- Holds at least half a litre of detergent on the side of a pressure washer; refilled by the user.
- Stands in a round holder, 69.5 mm inside at its floor and slightly wider upward, 197 mm deep.
- A crank sweeps 344 mm above the holder's floor. Turned up, it still leaves its hub over the neck, 414 mm above the floor; the hub ends 7 mm inward of the holder's axis.
- Cap: pushed on and pulled off by hand. Its inner bead is 36.2 mm wide and lies 8.1 to 9 mm below the bottle's mouth; above the bead the bore is 37.3 mm.
- A 6 mm suction tube hangs through the cap to near the bottom.
- Alkaline soaps, sun, knocks. 50,000 a year.

HDPE stands up to detergents and knocks, and a hollow body with a narrower neck is a blow moulding. Sun makes plain HDPE brittle, so the grade must have a UV stabiliser.

At 68 mm the bottle slides into the holder with 0.75 mm to spare all round. Its straight part is about 200 mm high and holds some 0.7 L. With its neck it is 244 mm tall, so about 47 mm stands out of the holder to be gripped, 100 mm below the crank. It can't be lifted straight out: that takes 197 mm, and even with the crank turned up the hub stops the open mouth after 170 mm. So the user turns the crank up, pulls the cap off, lifts the bottle about 150 mm and tips its neck outward past the hub. That takes 12 mm at the mouth, and the 4 mm of play over the 47 mm still in the holder gives about 17 mm. The bottle can also be filled where it stands.

The neck is 36 mm outside and 34 mm inside, wide enough to pour into. A bead 0.6 mm high starts 8 mm below the mouth; its steep side faces down and holds the cap, and its slope faces up so that the cap rides over it.

A 30 mm parison swells 2.3 times to reach the body, which leaves about 1 mm of wall from 2.5. The neck swells only 1.2 times, so the parison is extruded thinner there. Corners are rounded to 8 mm so that they don't thin out. The middle of the base is raised 2 mm, so the bottle stands on its rim.

The model, in CadQuery:

```python
"""Bottle."""

import cadquery as cq

BOTTLE_D = 68
BOTTLE_H = 244
NECK_D = 36
BOTTLE_WALL = 1
NECK_BEAD = BOTTLE_H - 7


def bottle_body(inset, top=BOTTLE_H):
    r, neck = BOTTLE_D / 2 - inset, NECK_D / 2 - inset
    section = (
        cq.Sketch()
        .polygon([
            (0, 2 + inset), (r - 12, inset), (r, inset),
            (r, 206 - inset / 2), (neck, 218 - inset / 2),
            (neck, NECK_BEAD - 1), (neck + 0.6, NECK_BEAD - 1),
            (neck + 0.6, NECK_BEAD), (neck, NECK_BEAD + 3),
            (neck, top), (0, top), (0, 2 + inset),
        ])
        .vertices(">X")
        .fillet(8 - inset)
        .reset()
    )
    return cq.Workplane("XZ").placeSketch(section).revolve(360, (0, 0, 0), (0, 1, 0))


result = bottle_body(0).cut(bottle_body(BOTTLE_WALL))
```
